- Purpose: a grip for lifting a loose steel panel out of the drain pan of a parts washer, so that the tank below can be cleaned.
- The panel is 2.5 mm thick and weighs about 2 kg. The grip sits on its flat top, over the centre of mass.
- Way out: the panel is drawn forward through a gap 83 mm high, between a water lip and the turntable. Locating strips reach 12 mm below the panel, and it may be tilted by a few degrees.
- Used with a gloved hand. Allow for a 200 N pull when sludge has stuck the panel down.
- Sprayed with alkaline detergent at 60 to 80 °C, with rust inhibitor; dirt must wash off.
- Three panels a machine, 450 grips a year.

A bow of round rod gives a full grip, has no pocket for sludge and needs only two bends. It is S235 like the panel, so it welds straight on, and it stays bare because the detergent is inhibited.

The rod is 8 mm. A 200 N pull at mid-span, with no help counted from the corners, gives 200 × 110/4 / 50.3 = 109 MPa. A 6 mm rod would reach 259 MPa and stay bent.

The legs are 110 mm apart on centres, 102 mm clear, for four gloved fingers. The rod's underside is 32 mm above the panel.

Overall the handle stands 40 mm high. With the panel and its strips that makes 54.5 mm of the 83 mm gap, and the rest allows for tilting on the way out. The bends have a 12 mm centreline radius.

CAD program (CadQuery, mm):

```python
"""Panel handle."""

import cadquery as cq

LID_HANDLE = (8, 110, 36, 12)  # rod, centres, height, bend


def bow_path(centres, height, radius):
    return (
        cq.Workplane("XZ")
        .moveTo(-centres / 2, 0)
        .lineTo(-centres / 2, height - radius)
        .tangentArcPoint((radius, radius), relative=True)
        .lineTo(centres / 2 - radius, height)
        .tangentArcPoint((radius, -radius), relative=True)
        .lineTo(centres / 2, 0)
        .wire()
    )


def bow(d, centres, height, radius):
    return (
        cq.Workplane("XY", origin=(-centres / 2, 0, 0))
        .circle(d / 2)
        .sweep(bow_path(centres, height, radius))
    )


handle = bow(*LID_HANDLE)

result = handle
```
